Cover the open end of a robot joint, over its live drive board. It must come off with a screwdriver and keep out dust and splashes. People lean on it and knock it.

Datum: the housing's axis is z, the crossing with its side port is zero, and the port points to +x. The rim lies in a sloping plane, z = 41 + x tan 18°. It is 115.6 mm across for its last 1.8 mm, then 116. A 3 mm foam gasket on it should be squeezed to about 2.1.

M3 threads stand on a 50 mm radius: at ±45° their seats lie at z = 57.6, at ±135° at z = 51.6. The latter seats are arms 7.6 mm wide. The screws have pan heads 5.6 mm across, on nylon washers 6 mm across and 0.5 mm thick, and get 0.4 N m.

Wires inside rise to z = 62 near the axis, and to 66 at x = 40. 15,000 a year.

Over a live board I want an insulator, and people touch this part, so it is a rounded ASA moulding with a 2.2 mm wall. At 15,000 a year a mould pays.

The mould parts along the sloping lip, so no seam crosses the dome. The dome has 3° of draft and an 8 mm edge radius. Its top rises by 5° toward the port, which gives the higher wire loops their room without making the whole cap taller.

The lip hangs 1.5 mm over the rim and shields the gasket. A bead round it stiffens the edge and blends into the wall.

Each screw sits in a notch that is open outward and upward, so it needs no slide in the mould. Behind it a boss with a 2 mm floor reaches down to its seat. The screws pull against these hard stops, so they can't crush the gasket. Notch walls are 1.6 mm and meet the floor in a radius against cracks.

The model, in build123d:

```python
"""Large cap."""

import math
from functools import cache
from build123d import *

WRIST_LENGTH = 99.7
CLEAR = {2: 2.4, 3: 3.4, 4: 4.5, 5: 5.5, 8: 8.5}


class Large:
    """Base, shoulder and elbow joint. The origin is where barrel and port cross; z points to the cap, x out of the port."""

    name, r, blend = "Large", 58, 6
    out, port, ring_w = 65, 73, 13  # to the middle of the two couplings; width of their flat rings
    mouth = -out + 7.4
    rim, slope = 41, 18  # the sloping seat of the cap
    cap_top, cap_crown, cap_tilt, cap_edge, cap_draft, cap_wall = 67.5, 1.5, 5, 8, 3, 2.2
    post_r, posts, high_posts = 50, (45, 135, 225, 315), (45, 315)  # cap screws, and the standoffs under them
    # Size 25 strain wave gear with its crossed roller bearing
    face, seat, gear_r, gear_w, brim_t = -55, -23.5, 55, 21, 3
    spline_r, spline_w, teeth_r, race_r, roller = 42.5, 10, 32, 44, 4
    gear_m, gear_screw, gear_screw_r, gear_screws = 4, 30, 51, range(15, 360, 30)
    out_m, out_screw, out_screw_r, out_screws = 4, 25, 37.5, 12
    brim_ring, spline_ring = 92, 66  # bores of the O-rings that shut its grease in
    cam_m, cam_screw, cam_screw_r, cam_screws, cam_web = 3, 8, 14.5, 4, 3
    # Motor, shaft and bearings
    stator_r, stack, stack_z, winding, stator_rim, gap_r, rotor_r = 42.5, 23, -11, 5.5, 2.2, 31.5, 25.5
    shaft_r, shaft_z, shaft_bore, tail_r = 17.5, -44, 11.5, 15
    bearing_r, bearing_w, bearing_z, seal_r, seal_w = 23.5, 7, -22, 23.5, 7
    preload_t, preload_h, preload_free = 0.6, 2.2, 3.6
    keeper_t, keeper_groove, keeper_b, hub_z = 1.5, 24.1, 2.3, 15
    hub_r, wall, tube_r, tube_bore, tail_w, disc_t = 27, 3.5, 8.5, 7, 4, 5
    plate_z, plate_screws, notch_x, notch_w = 19, (75, 165, 195, 285), 33, 26
    # Brake, encoders and board
    pin_r, pin_angle, star_root, clutch_r = 32, 180, 18, 21
    clutch_t, clutch_free = 0.45, 2.8  # 87 N/mm over 1.5: the star slips at 152 N m of the joint, 130 to 174 over the facings' range of friction
    clip_t, clip_groove, clip_lug, clip_b = 1.5, 14.3, 5, 3.5
    code_r, board_r, board_notch_x, board_notch_w, slot_angle, slot_w = 21, 53, 44, 22, 60, 4.5
    # Plugs, wire loops and motor leads
    plug_x, plug_y, motor_plug_x = 38, 17, 32
    loop_z, hub_loop, port_loop, motor_lead, motor_gauge, motor_amps = 62, 55, 50, 70, 18, 8
    fused_plug, fused_loop = (-13, 34), 48
    coil_r, coil_x = (31, 25), (62, 63)
    rated, peak = 108, 150  # N m at the output


class Small:
    """The three wrist joints, with the same origin and axes."""

    name, r, blend = "Small", 38, 6
    out, port, ring_w = 50, WRIST_LENGTH - 50, 8.5
    mouth = -out + 3.6
    rim, slope = 25, 22
    cap_top, cap_crown, cap_tilt, cap_edge, cap_draft, cap_wall = 56.5, 2.5, 0, 10, 1.2, 1.8
    post_r, posts, high_posts = 31, (60, 180, 300), (60, 180, 300)
    # Size 14 strain wave gear with its crossed roller bearing
    face, seat, gear_r, gear_w, brim_t = -45, -21.5, 35, 16.5, 2.5
    spline_r, spline_w, teeth_r, race_r, roller = 25, 6.5, 18, 26.8, 2.5
    gear_m, gear_screw, gear_screw_r, gear_screws = 3, 25, 32, range(0, 360, 45)
    out_m, out_screw, out_screw_r, out_screws = 3, 16, 22, 8
    brim_ring, spline_ring = 56, 37
    cam_m, cam_screw, cam_screw_r, cam_screws, cam_web = 2, 6, 8, 4, 2.5
    # Motor, shaft and bearings
    stator_r, stack, stack_z, winding, stator_rim, gap_r, rotor_r = 25, 14, -12.5, 4, 1.6, 17.5, 13
    shaft_r, shaft_z, shaft_bore, tail_r = 10, -37.5, 6, 8.5
    bearing_r, bearing_w, bearing_z, seal_r, seal_w = 13.5, 4, -22, 13, 4
    preload_t, preload_h, preload_free = 0.4, 1.4, 2.2
    keeper_t, keeper_groove, keeper_b, hub_z = 1.2, 13.9, 1.75, 5.5
    hub_r, wall, tube_r, tube_bore, tail_w, disc_t = 16.2, 2.8, 4, 3, 3.5, 3
    plate_z, plate_screws, notch_x, notch_w = 7, (45, 135, 225, 315), 18.5, 18
    # Brake, encoders and board
    pin_r, pin_angle, star_root, clutch_r = 21, 110, 12, 12
    clutch_t, clutch_free = 0.22, 2.3  # 32 N/mm over 1: the star slips at 23 N m of the joint, 20 to 27 over the facings' range of friction
    clip_t, clip_groove, clip_lug, clip_b = 1, 8.1, 3.8, 2.3
    code_r, board_r, board_notch_x, board_notch_w, slot_angle, slot_w = 13, 34.8, 27.5, 15, 76, 3.5
    # Plugs, wire loops and motor leads
    plug_x, plug_y, motor_plug_x = 22, 14.5, 19
    loop_z, hub_loop, port_loop, motor_lead, motor_gauge, motor_amps = 46, 38, 40, 62, 22, 1.5
    coil_r, coil_x = (21, 16), (42, 43)
    rated, peak = 11, 28


CAP_LIP = 1.5
CAP_BEAD = 1.6
CAP_BEAD_H = 4.1
CAP_BLEND = 2
LABEL_H, LABEL_TOP, LABEL_ARC = 0.4, 34, 76  # the raised panel on the low side of a wrist cap
GASKET_GAP = 2.2
CAP_FLOOR = 2
CAP_RECESS = 7.4
RECESS_EDGE = 0.8
RECESS_WALL, RECESS_ROOT = 1.5, 0.75  # a screw notch's wall before the draft adds 0.14, and the radius in which it meets the floor
ARM_SEAT = 8  # under a boss, for an arm of the wire plate
PLATE_H = 8
LONG_POST, SHORT_POST, BOARD_T, WIRE_PLATE_T = 15, 6, 1.6, 2
BOARD_Z = PLATE_H + LONG_POST
WIRE_PLATE_Z = BOARD_Z + BOARD_T + SHORT_POST
CAP_SEAT_Z = WIRE_PLATE_Z + WIRE_PLATE_T + SHORT_POST


def tan(angle):
    return math.tan(math.radians(angle))


def polar(r, angle, z=0):
    return r * math.cos(math.radians(angle)), r * math.sin(math.radians(angle)), z


def section(points):
    """Half section through (r, z) points. A third number rounds that corner, or chamfers it if it is negative."""
    with BuildSketch(Plane.XZ) as half:
        Polygon(*[p[:2] for p in points], align=None)
        for r, z, size in (p for p in points if len(p) == 3):
            corner = half.vertices().sort_by_distance((r, z, 0))[0]
            fillet(corner, size) if size > 0 else chamfer(corner, -size)
    return half.sketch


def holes(d, r, angles, z0, z1):
    """Cuts holes along z on a circle of radius r."""
    with Locations(*[polar(r, a, (z0 + z1) / 2) for a in angles]):
        Cylinder(d / 2, abs(z1 - z0), mode=Mode.SUBTRACT)


UP = (Align.CENTER, Align.CENTER, Align.MIN)
DOWN = (Align.CENTER, Align.CENTER, Align.MAX)


def rim_plane(s, lift=0):
    return Plane((0, 0, s.rim + lift), x_dir=(1, 0, tan(s.slope)), z_dir=(-tan(s.slope), 0, 1))


def rim_stretch(s):
    return math.hypot(1, tan(s.slope))


def cap_foot(s):
    return s.rim - (s.r + 3) * tan(s.slope) - 3


def cap_dome(s, inset):
    """The drafted, domed body of a cap; with inset, the room inside it."""
    low = cap_foot(s)
    r, high = s.r - inset, s.cap_top + 10 - low
    lean = Pos(0, 0, s.cap_top) * Rot(0, -s.cap_tilt, 0)
    with BuildSketch(Plane.XZ) as above:
        with BuildLine():
            crown = Bezier((0, -inset), (s.r / 2, -inset), (s.r + 3, -inset - s.cap_crown))
            Polyline(crown @ 1, (s.r + 3, 25), (0, 25), crown @ 0)
        make_face()
    with BuildPart() as dome:
        with Locations((0, 0, low)):
            Cone(r, r - high * tan(s.cap_draft), high, align=UP)
        revolve(lean * above.sketch, lean.z_axis, mode=Mode.SUBTRACT)
        fillet(dome.faces().filter_by(GeomType.CONE).edges().sort_by(Axis.Z)[-1], s.cap_edge - inset)
    return dome.part


def cap_seat(s, angle):
    return s.plate_z + CAP_SEAT_Z - (0 if angle in s.high_posts else SHORT_POST)


def cap_recess(s, grow):
    """The notches in which the cap screws sit; grown, the bosses behind them."""
    with BuildPart() as notch:
        for angle in s.posts:
            z = cap_seat(s, angle) + (0 if grow else CAP_FLOOR)
            with BuildSketch(Plane.XY.offset(z).rotated((0, 0, angle))):
                with Locations((s.post_r + 6, 0)):
                    SlotCenterToCenter(12, CAP_RECESS + 2 * grow)
            extrude(amount=s.cap_top + 5 - z, taper=-4)
            fillet(notch.faces(Select.LAST).sort_by(Axis.Z)[0].edges(), RECESS_ROOT + grow)
    return notch.part


def label_panel(s):
    low = cap_foot(s)
    r = s.r - (LABEL_TOP - low) * tan(s.cap_draft)
    return section([(s.r - 1, low), (s.r + LABEL_H, low), (r + LABEL_H, LABEL_TOP), (r - 1, LABEL_TOP + 1)])


@cache
def cap_skin(s):
    dome, recess = cap_dome(s, 0), cap_recess(s, 0)
    with BuildPart() as skin:
        r = s.r + CAP_BEAD + s.rim * tan(1)
        Cone(r, r - 2 * s.r * tan(1), 2 * s.r, align=UP)
        split(bisect_by=rim_plane(s, CAP_BEAD_H), keep=Keep.BOTTOM)
        fillet(skin.faces().sort_by(Axis.Z)[-1].edges(), CAP_BEAD)
        add(dome)
        fillet(skin.edges(Select.NEW), CAP_BLEND)
        if s is Small:
            revolve(Rot(0, 0, 180 - LABEL_ARC / 2) * label_panel(s), Axis.Z, LABEL_ARC)
        split(bisect_by=rim_plane(s, -CAP_LIP), keep=Keep.TOP)
        add(recess, mode=Mode.SUBTRACT)
        if s is Small:
            fillet([edge for edge in skin.edges() if recess.distance_to(edge @ 0.5) + dome.shell().distance_to(edge @ 0.5) < 0.002], RECESS_EDGE)
    return skin.part


@cache
def cap_room(s):
    with BuildPart() as rebate:
        for lift, play in ((-CAP_LIP - 1, 0.15), (GASKET_GAP, 0.05)):
            with BuildSketch(rim_plane(s, lift)):
                Ellipse((s.r + play) * rim_stretch(s), s.r + play)
        loft()
    with BuildPart() as room:
        add(cap_dome(s, s.cap_wall))
        add(cap_recess(s, RECESS_WALL), mode=Mode.SUBTRACT)
        fillet(room.edges(Select.NEW), s.cap_wall / 2)
        for angle in (a for a in s.posts if a not in s.high_posts):  # these bosses lie on the wire plate, whose arms need room in the blend
            with Locations(polar(s.post_r, angle, cap_seat(s, angle))):
                Cone(ARM_SEAT / 2 + 0.05, ARM_SEAT / 2, WIRE_PLATE_T, align=DOWN)
        add(rebate.part)
    return room.part


s = Large

with BuildPart() as lid:
    add(cap_skin(s))
    add(cap_room(s), mode=Mode.SUBTRACT)
    holes(CLEAR[3], s.post_r, s.posts, s.plate_z + WIRE_PLATE_Z, s.cap_top)

result = lid.part
```
